Inner floor of an analyser's lid. A removable electrode cartridge slides in above it from the front; its pins pass through to the chip below. 1,000 a year.

x from the middle, y from the product's front, z from the tray on which the shut lid lands (mm):
- Landing spots (±61, 38), up to 150 N on one; a 6 x 10 magnet above each, lower end at z 2.3.
- Side rails stand at z 13, outer faces x ±67: M3 screws at (±63, 70), pegs at (±63, 44); shell screws pass at (±63, 27) and (±63, 107).
- Cartridge: underside z 13.1, 117.6 wide, rear at y 99; behind y 50.9 its left side steps in to x −27, which leaves a corner for the lever. A detent ball in the right rail pushes it to the left. Pin set: x −5 to 56, y up to 91.
- Two sockets, 21 x 17, centred at x −13 and 27, from y 101; they float 0.5. A 1.5 mm plate under the floor holds them: 2.9 mm tapping screw at (7, 111), holes for pegs at (7, 118) and (46, 110).
- Eject lever, 26 wide: 3 mm pivot pin at (−43, 55), z 15. Shut, its plate lies flat under the floor, top at z 8.2; a rubber friction ring, squeezed to 1.55, sits on the pin inside its left ear.
- M3 screws: switch (−17, 20.5), in a melted-in insert for a 4 mm hole, 4 long, lower end at z 6.8; hinge brake on top (−37, 107) and (−37, 118).
- Vacuum nipple, 4 mm shank, from behind at x 46, y 104, z 21.
- 1,500 V nearby.

So many seats in one thin floor call for a moulding. Glass-filled PBT insulates, is flame-rated and stays stiff; the plate is 3 mm thick, from z 10 to 13.

Two pads reach 10 mm down to the tray and set the shut height. They are hollow from above for the magnets, with 2.3 mm of plastic left below, and a cone narrows each tip to 4.4 mm.

At the front a ramp, 1.5 mm deep over 5 mm, leads the cartridge up onto the floor. A rib guides its narrower rear, and a stop 3 mm high meets it at y 99.

The lever's slots would leave only a tongue between its ears, so the floor is 1.8 mm thicker there, and the flat lever rests on it. The socket openings are 1 mm wider than the sockets, which lets them float.

The pivot's hole and the nipple's hole run across the mould's opening direction. They are drilled afterwards, in a jig, which saves two slides.

The part in CadQuery (millimetres):

```python
"""Lid frame. Here z counts from the bench: the tray, called deck below, lies at 243, so take off 243 for the brief's z."""

import math
import cadquery as cq

DECK_Z = 243
INTERLOCK_Y = 20.5
INTERLOCK_BOSS_Z = 249.8
LID_PIN = (-17, INTERLOCK_Y)  # a screw with a lock nut, set to its switch's travel
FRAME_SIDE, FRAME_FRONT, FRAME_REAR = 67, 13, 121
FRAME_Z, FRAME_TOP = 253, 256
RAIL_SCREW_X = 63
SHELL_SCREWS, RAIL_SCREW_Y, RAIL_PEG_Y = [27, 107], 70, 44
SHELL_SPOTS = [(side * RAIL_SCREW_X, y) for side in (-1, 1) for y in SHELL_SCREWS]
LID_PADS, PAD_D, PAD_TIP = [(-61, 38), (61, 38)], 8.4, 4.4  # they land on the deck and set the pins' depth
LID_MAGNET, LID_MAGNET_Z = (6, 10), 245.3  # one in each pad
BRAKE_X = -42
BRAKE_T = 10
BRAKE_SCREWS = [107, 118]
LEVER_X, LEVER_Y, LEVER_Z = -43, 55, 258  # the lever's pivot
LEVER_W = 26
LEVER_L = 33
LEVER_T = 1.5
LEVER_DROP = 8.3
LEVER_RING = 1.55
LEVER_FLANGE = 21
SOCKET_XS, SOCKET_Y, SOCKET_W, SOCKET_L, SOCKET_FLOAT = [-13, 27], 101, 21, 17, 0.5
RETAINER_SCREW, RETAINER_PEGS = (7, 111), [(7, 118), (46, 110)]
PORT_X = 46
PORT_Y = 100
PORT_Z = 264
CART_REAR = 99
CART_STEP_X = -27
CART_FLANGE = 58.8
FLARE, FLARE_L, GUIDE_RIB_Y = 1.5, 5, 66  # the lead-in of frame, rails and flanges
SHEET = 1.5


def tan(degrees):
    return math.tan(math.radians(degrees))


def block(x0, x1, y0, y1, z0, z1, radius=0):
    """A box, its upright edges rounded by radius."""
    body = cq.Workplane("XY").box(x1 - x0, y1 - y0, z1 - z0, centered=False).translate((x0, y0, z0))
    return body.edges("|Z").fillet(radius) if radius else body


def pad(x0, x1, y0, y1, start, end, draft):
    """A drafted rectangle that narrows from start to end."""
    return (
        cq.Workplane("XY", origin=((x0 + x1) / 2, (y0 + y1) / 2, start))
        .rect(x1 - x0, y1 - y0)
        .extrude(end - start, taper=draft)
    )


def pegs(spots, d, start, end, draft=0):
    """Round bosses or holes, d across at start, that narrow toward end."""
    plane = cq.Workplane("XY", origin=(0, 0, start)).pushPoints(spots)
    if not draft:
        return plane.circle(d / 2).extrude(end - start)
    height = abs(end - start)
    way = cq.Vector(0, 0, math.copysign(1, end - start))
    cone = cq.Solid.makeCone(d / 2, d / 2 - height * tan(draft), height, cq.Vector(0, 0, 0), way)
    return plane.eachpoint(lambda spot: cone.moved(spot), True)


def both_sides(spots):
    return [(side * x, y) for side in (-1, 1) for x, y in spots]


LEVER_EDGES = LEVER_X - LEVER_W / 2, LEVER_X + LEVER_W / 2


def lid_frame_moulding():
    (left, right), root = LEVER_EDGES, LEVER_Y - LEVER_FLANGE - 1.2
    tongue = (left + LEVER_T + LEVER_RING, right - LEVER_T - 0.02)  # the friction ring lies at its left
    float_x, rib, pad_nose = SOCKET_W / 2 + SOCKET_FLOAT, CART_STEP_X - 0.15, 1.8

    lug_outline = (
        cq.Workplane("YZ", origin=(0, LEVER_Y, LEVER_Z))
        .circle(3.7)
        .extrude(-FRAME_SIDE)
        .union(block(-FRAME_SIDE, 0, LEVER_Y - 4, LEVER_Y + 4, FRAME_Z, LEVER_Z + 1))
    )
    lugs = [
        pad(x, x + 3, LEVER_Y - 3.6, LEVER_Y + 3.6, FRAME_TOP, LEVER_Z + 4, 0.5).intersect(lug_outline)
        for x in (tongue[0], tongue[1] - 3)
    ]

    level = (FRAME_Z, FRAME_TOP)
    frame = (
        block(-FRAME_SIDE, FRAME_SIDE, FRAME_FRONT, FRAME_REAR, *level, radius=2)
        .cut(block(-5, 56, 0, 91, *level, radius=12))  # way of the pin set
        .cut(block(left - 1, right + 1, 0, LEVER_Y - LEVER_L + 2.5, *level, radius=1))
        .cut(block(left - 0.6, tongue[0], root, LEVER_Y + LEVER_DROP, *level, radius=0.8))
        .cut(block(tongue[1], right + 0.6, root, LEVER_Y + LEVER_DROP, *level, radius=0.8))
        .cut(block(left, right, LEVER_Y + 3.6, LEVER_Y + LEVER_DROP, *level))
    )
    for x in SOCKET_XS:
        frame = frame.cut(block(x - float_x, x + float_x, SOCKET_Y - 0.2, SOCKET_Y + SOCKET_L + 0.2, *level))

    # the cartridge rides up this ramp
    ramp = (
        cq.Workplane("YZ")
        .polyline([(FRAME_FRONT, FRAME_TOP), (FRAME_FRONT, FRAME_TOP - FLARE), (FRAME_FRONT + FLARE_L, FRAME_TOP)])
        .close()
        .extrude(CART_FLANGE + 0.2, both=True)
    )
    # this rib holds the cartridge's rear against the detent's push
    guide_rib = (
        cq.Workplane("XY", origin=(0, 0, FRAME_TOP))
        .polyline([
            (rib - 2.5, GUIDE_RIB_Y),
            (rib - FLARE, GUIDE_RIB_Y),
            (rib, GUIDE_RIB_Y + FLARE_L),
            (rib, CART_REAR),
            (rib - 2.5, CART_REAR),
        ])
        .close()
        .extrude(3, taper=0.5)
    )
    frame = frame.cut(ramp).union(guide_rib)
    for lug in lugs:
        frame = frame.union(lug)
    # room for the lever's bend
    frame = frame.cut(block(tongue[1] - LEVER_T, right, LEVER_Y - 5, LEVER_Y + 5, FRAME_Z, FRAME_Z + 1.2))
    for x in SOCKET_XS:  # the sockets' ears float here
        frame = frame.cut(
            block(x - float_x - 2.5, x + float_x + 2.5, SOCKET_Y + 3.8, SOCKET_Y + 13.2, FRAME_Z, FRAME_Z + 1.8)
        )

    # it thickens the tongue and its root, and the flat lever lies on it
    sole_outline = (
        cq.Sketch()
        .polygon([
            (left - 3.5, LEVER_Y - LEVER_L + 3.2),
            (right + 3.5, LEVER_Y - LEVER_L + 3.2),
            (right + 3.5, root - 0.2),
            (right - 3.4, root - 0.2),
            (right - 3.4, LEVER_Y - 6),
            (left + 3.4, LEVER_Y - 6),
            (left + 3.4, root - 0.2),
            (left - 3.5, root - 0.2),
            (left - 3.5, LEVER_Y - LEVER_L + 3.2),
        ])
        .vertices()
        .fillet(1.2)
    )
    sole = (
        cq.Workplane("XY", origin=(0, 0, FRAME_Z))
        .placeSketch(sole_outline)
        .extrude(LEVER_Z - LEVER_DROP + LEVER_T - FRAME_Z, taper=1)
    )

    screws = (
        SHELL_SPOTS
        + both_sides([(RAIL_SCREW_X, RAIL_SCREW_Y)])
        + [(BRAKE_X + BRAKE_T / 2, y) for y in BRAKE_SCREWS]
    )
    return (
        frame.union(sole)
        .union(pad(-22, -4, 92.5, 94.5, FRAME_Z, FRAME_Z - 2, 1))
        .union(pad(0, 14, CART_REAR, CART_REAR + 2, FRAME_TOP, FRAME_TOP + 3, 0.5))  # the seated cartridge meets it
        .union(pad(PORT_X - 5.5, PORT_X + 5.5, PORT_Y, PORT_Y + 4, FRAME_TOP, PORT_Z + 5.5, 0.5))
        .union(pegs([LID_PIN], 8, FRAME_Z, INTERLOCK_BOSS_Z, 1))
        .union(pegs(LID_PADS, PAD_D, FRAME_Z, DECK_Z + pad_nose, 0.5))
        .union(pegs(LID_PADS, PAD_TIP + 2 * pad_nose, DECK_Z + pad_nose, DECK_Z, 45))
        .cut(pegs(LID_PADS, LID_MAGNET[0] + 0.25, FRAME_TOP, LID_MAGNET_Z, 0.5))
        .union(pegs([RETAINER_SCREW], 6.4, FRAME_TOP, FRAME_TOP + 5, 1))
        .union(pegs(RETAINER_PEGS, 2.4, FRAME_Z, FRAME_Z - SHEET, 1))
        .union(pegs(both_sides([(RAIL_SCREW_X, RAIL_PEG_Y)]), 3, FRAME_TOP, FRAME_TOP + 2.5, 1))
        .cut(pegs([LID_PIN], 4, INTERLOCK_BOSS_Z, FRAME_TOP))
        .cut(pegs([RETAINER_SCREW], 2.45, FRAME_Z, FRAME_TOP + 5, 0.5))
        .cut(pegs(screws, 3.3, FRAME_Z, FRAME_TOP))
    )


lever_hole = cq.Workplane("YZ", origin=(LEVER_EDGES[0], LEVER_Y, LEVER_Z)).circle(3 / 2).extrude(LEVER_W)
port_hole = cq.Workplane("XZ", origin=(PORT_X, PORT_Y - 1, PORT_Z)).circle(4.1 / 2).extrude(-6)

result = lid_frame_moulding().cut(lever_hole).cut(port_hole)
```
